- Keeps drips out of the upper bearing of a swinging laboratory arm. A column slides up and down through it.
- Datum: top of the bearing's inner ring, on the axis, z up, mm.
- Inner ring: bore 20, outside about 23.8. The outer ring stands still.
- A 20 mm tube turns with the inner ring and rises to z 7. It has an O-ring groove, 17.7 across, from z 3 to 5.1, with a 1.5 mm cord.
- A bush flange and an oiled felt ring, 20 across, lie on the tube, up to z 10. The felt must stay down when the column rises.
- Column: 12 across, travel 180. The block on its top comes down to z 14.
- The fixed housing round the bearing is 44 across; its top is at z 2. A cover plate with a hole 44.8 across is lowered over it.
- Swings through 70° with the tube. Comes off by hand to oil the felt.
- Water, alcohol, dilute acid. 150 a year.

The cap must turn with the tube yet cover a housing that stands still. So it rests only on the inner ring, on a foot 23.6 mm across, and its brim hovers 1 mm above the housing. A brim 44 mm wide, like the housing, would be too narrow: a drop that hangs from its edge is taller than the 1 mm gap, touches the housing and can creep in to the bearing. So the brim is 52 mm wide, 4 mm past the housing all round, with a groove 1.5 mm deep in its underside from 47 to 50 mm across, so that drops fall clear. The cover plate's 44.8 mm hole won't pass over that brim, so the cap goes on after the plate and before the column's block, and comes off before the plate does.

The bore is 20.1 mm. The O-ring would stand 20.7 mm across, so it is squeezed by 0.3 mm a side. That seals the tube and also holds the cap, which needs no screw and pulls off by hand.

At the top a lip closes in to 12.5 mm, a quarter of a millimetre from the column all round. Its underside at z 10 lies on the felt and stops the rising column from dragging it up. Beyond 24 mm across, the upper face slopes outwards to shed water. Inside that it is flat, so a little can stand there and seep past the lip into the felt; the O-ring keeps it from the bearing.

Acetal turns well and won't score the column if they touch, but mineral acid attacks it below about pH 4, even when dilute. So the cap is turned from polypropylene instead, which resists water, alcohol and dilute acid and is as kind to the column.

The part in CadQuery (millimetres):

```python
"""Drip cap. Its origin rests on the upper bearing's inner ring; an O-ring holds it there, and its lip keeps the column's wiper on the bush."""

import cadquery as cq

BOSS_D = 44
BRIM_D = BOSS_D + 8  # drops fall clear of the housing
DRIP_GROOVE = (47, 50, 1.5)  # inner and outer diameter, depth
TOP_BEARING = (20, 32, 7)
WIPER_T = 2
COLUMN_D = 12

bore, lip, room = TOP_BEARING[0] / 2 + 0.05, COLUMN_D / 2 + 0.25, 8 + WIPER_T
brim, inner, outer, roof = BRIM_D / 2, DRIP_GROOVE[0] / 2, DRIP_GROOVE[1] / 2, 3 + DRIP_GROOVE[2]
edge = 0.4  # breaks the outer corners

# half section (radius, z), anticlockwise
section = [
    (bore, edge), (bore + edge, 0),
    (11.8 - edge, 0), (11.8, edge),
    (11.8, 3),
    (inner - edge, 3), (inner, 3 + edge),
    (inner, roof), (outer, roof),
    (outer, 3 + edge), (outer + edge, 3),
    (brim - edge, 3), (brim, 3 + edge),
    (brim, 7), (12, room + 2),
    (lip + edge, room + 2), (lip, room + 2 - edge),
    (lip, room + edge), (lip + edge, room),
    (bore, room),
]

result = cq.Workplane("XZ").polyline(section).close().revolve(360, (0, 0, 0), (0, 1, 0))
```
